A toy cube of up to 200 g stands on four of these, so 120,000 are needed a year. Each also hides a case screw from children.

Datum: table, on the axis of the screw hole. Sizes in mm.

- Cube's underside: at z 1.9, with a round recess 9.4 across and 0.6 deep. Its centre is 1.6 off the hole's axis.
- Screw hole: 5.6 across at the underside, 5.3 at z 18.6, then narrowing to 4.7 at z 24.4.
- Two opposite slots, 3.3 wide, open in the hole's wall above a ledge at z 18.6. They lie at 45 degrees to the recess's offset.
- Screw head: 4.2 across, its lower end at z 22.6.
- Load: 50 N on the cube, at worst mostly on one foot.
- It must grip a table, go in by hand, resist picking fingers, and still come out for service.

A glued pad would be picked off and would make service messy, so I use the long screw hole. A hollow stem reaches up to z 22.2, 0.4 mm short of the screw's head, and two barbs spring into the slots. The barbs stand out 0.5 mm and pass the ledge by 0.3 mm, so they lock before the foot is tight.

TPU of 95 Shore A grips the table and is still stiff enough for a barb. On the way in the barbs squeeze the stem, so it needs somewhere to go: two flats, 3.8 mm across, let it turn oval. I estimate 6 N to push it in wetted, 18 N dry, and 55 N to pull it out. All three want a test on first mouldings.

The disc is 9.2 mm across and sits off the stem's axis, as the recess does, yet still covers the hole. It is injection moulded, parted at the shoulder, with a slide under each barb.

CAD program (CadQuery, mm):

```python
"""Foot."""

from math import radians, tan
import cadquery as cq

BOTTOM = 1.9
RIB_DRAFT = 0.5
SHUT_OFF = 3  # lean of the faces on which the halves of a mould slide shut
FOOT_AT = 21
FOOT_D = 9.2
FOOT_H = BOTTOM + 0.6  # 0.6 lies in the shell
FOOT_TOP = 22.2  # of its stem, just under the case screw's head
STEM_BORE = 2.6
STEM_PLAY = 0.04
STEM_FLATS = 3.8  # across the tip, beside the barbs
FLATS_Z = (9.5, 12)  # they run out between these heights
BARB = 0.5
BARB_Z = 18.6  # the ledge in the screw well on which the barbs lock
BARB_CATCH = BARB_Z + 0.3  # their undersides pass the ledge before the foot is seated
BARB_W = 3
BARB_TURN = 45  # degrees, clear of the ribs on the screw wells
CASE_SCREW_X = 22.6  # of the screw hole, from the cube's middle; FOOT_AT is the same for the recess
WELL_BORE = 4.7
WELL_TOP = 26
WELL_ROOF = 1.6
WELL_SEAT = WELL_TOP - WELL_ROOF


def lean(height, angle=RIB_DRAFT):
    return height * tan(radians(angle))


def well_radius(z):
    """Of the bore of a screw well at height z. It narrows faster above the ledge for the barbs, where its wall is slotted."""
    return WELL_BORE / 2 + lean(WELL_SEAT - max(z, BARB_Z), SHUT_OFF) + lean(max(BARB_Z - z, 0))


def make_foot():
    """Built round its stem, which stands off centre, in the screw well; the barbs lie along x."""
    root, neck, nose = (well_radius(z) - STEM_PLAY for z in (FOOT_H, BARB_Z, FOOT_TOP - 1))
    barbs = (
        cq.Workplane("XZ")
        .polyline([(nose - 0.5, BARB_CATCH), (neck + BARB, BARB_CATCH), (neck + BARB, BARB_CATCH + 1), (nose - 0.5, FOOT_TOP - 0.2)])
        .close()
        .revolve(360, (0, 0), (0, 1))
        .intersect(cq.Workplane("XY").box(FOOT_D, BARB_W, FOOT_TOP, centered=(True, True, False)))
    )
    foot = (
        cq.Workplane(obj=cq.Solid.makeCone(FOOT_D / 2 - 0.4, FOOT_D / 2, FOOT_H))
        .faces("<Z")
        .edges()
        .fillet(0.8)
        .translate((CASE_SCREW_X - FOOT_AT, 0, 0))
        .rotate((0, 0, 0), (0, 0, 1), 180 - BARB_TURN)
    )
    # Hollow stem, with two barbs that lock in the slots of the well
    stem = (
        cq.Workplane("XZ")
        .polyline([(STEM_BORE / 2 - lean(FOOT_TOP - FOOT_H), FOOT_H), (root, FOOT_H), (neck, BARB_Z), (nose, FOOT_TOP - 1),
                   (nose - 0.4, FOOT_TOP), (STEM_BORE / 2, FOOT_TOP)])
        .close()
        .revolve(360, (0, 0), (0, 1))
    )
    # Two flats give the stem room to go oval while the well presses its barbs in
    flat = (
        cq.Workplane("YZ")
        .polyline([(STEM_FLATS / 2, FOOT_TOP), (STEM_FLATS / 2 + lean(FOOT_TOP - FLATS_Z[1]), FLATS_Z[1]), (root, FLATS_Z[0]), (root, FOOT_TOP)])
        .close()
        .extrude(root, both=True)
    )
    return foot.union(stem).union(barbs).cut(flat).cut(flat.mirror("XZ"))


result = make_foot()
```
